When a three-pole 600 V knife switch is off, its supply contacts stay live. A plate over the arc chambers must keep fingers out and hold the chambers' contents down. Datum: x from the box's load end, y from the middle pole, z from the back wall.
- It rests on a moulded base at z 67, whose chambers lie at x 336 to 357.5 and reach y ±58.5.
- 4.2 mm screws at x 345, y ±21.5.
- Pointed ribs on the base, 5 mm wide and 4.3 mm long to their rounded tips, start at x 330.3, y 16.5 and -26.5, and rise 3 mm.
- Poles at y -43, 0 and 43. Each open blade, 3 mm thick, stands up to z 69.5 and out to x 338.5, and should be visible.
- Silicone pads under the plate take the blades' blow on opening.
- A 12 mm test finger must not enter.
- Arcs burn just below, so the surface must not track.
- 1,500 pieces a year.

GPO-3, a glass polyester laminate, resists tracking and stays stiff, which this place over the arcs needs. The plate is 28 x 120 x 3 mm and covers all three chambers. It is drilled and routed, because a laser would char the edges and char conducts.

Three slots run in from the front edge, one for each blade. They are 7 mm wide, so a 3 mm blade has 2 mm on each side and a 12 mm finger stays out. They reach x 341, which is 2.5 mm past the blade. The open blade's back shows in the slot but stays 0.5 mm below the plate's surface, so nothing can knock it.

Two V-shaped notches take the base's ribs with room to spare. Their tips are rounded to 1.65 mm so that a 3 mm cutter can get in.

The screws go through 4.6 mm holes between the poles. They also hold the plate down on the silicone pads when the blades strike; that blow is to be tested.

The model, in OpenSCAD:

```openscad
// Red plate. x and y are the brief's; z = 0 is the plate's underside, which lies at the brief's z 67.

$fn = 96;

PLATE = 3;
PITCH = 43;
POLES = [-PITCH, 0, PITCH];
WALLS = [-PITCH / 2, PITCH / 2];
RED_X = [330, 358];
RED_SCREW_X = 345;
RIB_OFF = -5;
eps = 0.01;

module panel(x0, x1, y0, y1) {
    translate([x0, y0]) square([x1 - x0, y1 - y0]);
}

module slot(length, width) {
    hull()
        for (side = [-1, 1])
            translate([side * (length - width) / 2, 0]) circle(d = width);
}

// The notches for the pointed ribs that enter the red plate's edge.
module plate_keys(x, half, length) {
    r = 0.55 * half;                // radius of the rounded point
    tip_angle = atan(half / length); // between the axis and a flank
    for (y = WALLS)
        translate([x, y + RIB_OFF])
            hull() {
                translate([-eps, -half]) square([eps, 2 * half]);
                translate([length - r / sin(tip_angle), 0]) circle(r);
            }
}

linear_extrude(PLATE)
    difference() {
        panel(RED_X[0], RED_X[1], -60, 60);
        for (y = POLES)
            translate([RED_X[0], y]) slot(22, 7);
        for (y = WALLS)
            translate([RED_SCREW_X, y]) circle(d = 4.6);
        plate_keys(RED_X[0], 3, 13.5);
    }
```
